In an AC solenoid coil, this piece carries the flux between an outer iron sleeve and the steel tube in the middle. Datum: the tube's axis and the coil's top line.

- Tube: 22 mm, with 0.1 mm radial play.
- Sleeve: 35.8 mm bore, open 46° either side of the top line.
- Peak flux 0.33 mWb at 50 Hz; induced current must not heat the piece.
- The coil is clamped through it with 0.9 kN on a hexagonal steel collar, 24 mm across flats. This contact also earths the coil.
- A 6.3 mm wide earth blade is soldered flat on it, from 20.8 mm above the axis upward, with at least 4 mm of overlap.
- Plastic lugs stand 6.8 mm either side of the top line, from 19.5 mm up.
- The winding former has a 3 mm wide key, 30° off the top line, that reaches 12.1 mm from the axis.
- Axial room 3 mm. 100,000 a year.

Mild steel DC01 carries flux well, solders, and can be pierced, slit and blanked from strip in quantity. At 2.66 mm thick, the edge of the 22.2 mm bore offers about 180 mm² to the flux, or 1.9 T at the peak. That is close to saturation, but part of the flux crosses straight into the collar.

A closed ring round alternating flux is a shorted turn. The former's key would need only a notch, but I run the 3 mm slit right through to the rim. At 30° it lies in the sleeve's opening, where little flux has to cross it.

The disc is 35.8 mm across and fills the sleeve. At the top an ear, 9 mm wide, rises to 26 mm. It gives the earth blade 5.2 mm of overlap and stays 2.3 mm clear of the lugs.

The part in CadQuery (millimetres):

```python
"""Yoke plate."""

import cadquery as cq

TUBE_D = 22
COIL_BORE = TUBE_D + 0.2
SEAT_X = 16.5
BLADE_T = 0.76
BLADE_PITCH = 18
PLATE_T = 2.66
YOKE_BORE = 35.8
EAR_W, EAR_Z = 9, 26
SLIT_W, SLIT_TURN = 3, 30  # the plate is slit in the sleeve's opening, so that it isn't a shorted turn
BOBBIN_X = SEAT_X - BLADE_PITCH / 2 - BLADE_T / 2
YOKE_X = BOBBIN_X - PLATE_T

plate = (
    cq.Workplane("YZ", origin=(YOKE_X, 0, 0))
    .circle(YOKE_BORE / 2)
    .extrude(PLATE_T)
    .moveTo(0, EAR_Z / 2)
    .rect(EAR_W, EAR_Z)
    .extrude(PLATE_T)
    .moveTo(0, 0)
    .circle(COIL_BORE / 2)
    .cutBlind(PLATE_T)
    .transformed(rotate=(0, 0, SLIT_TURN))
    .moveTo(0, YOKE_BORE / 2)
    .rect(SLIT_W, YOKE_BORE)
    .cutBlind(PLATE_T)
)

result = plate
```
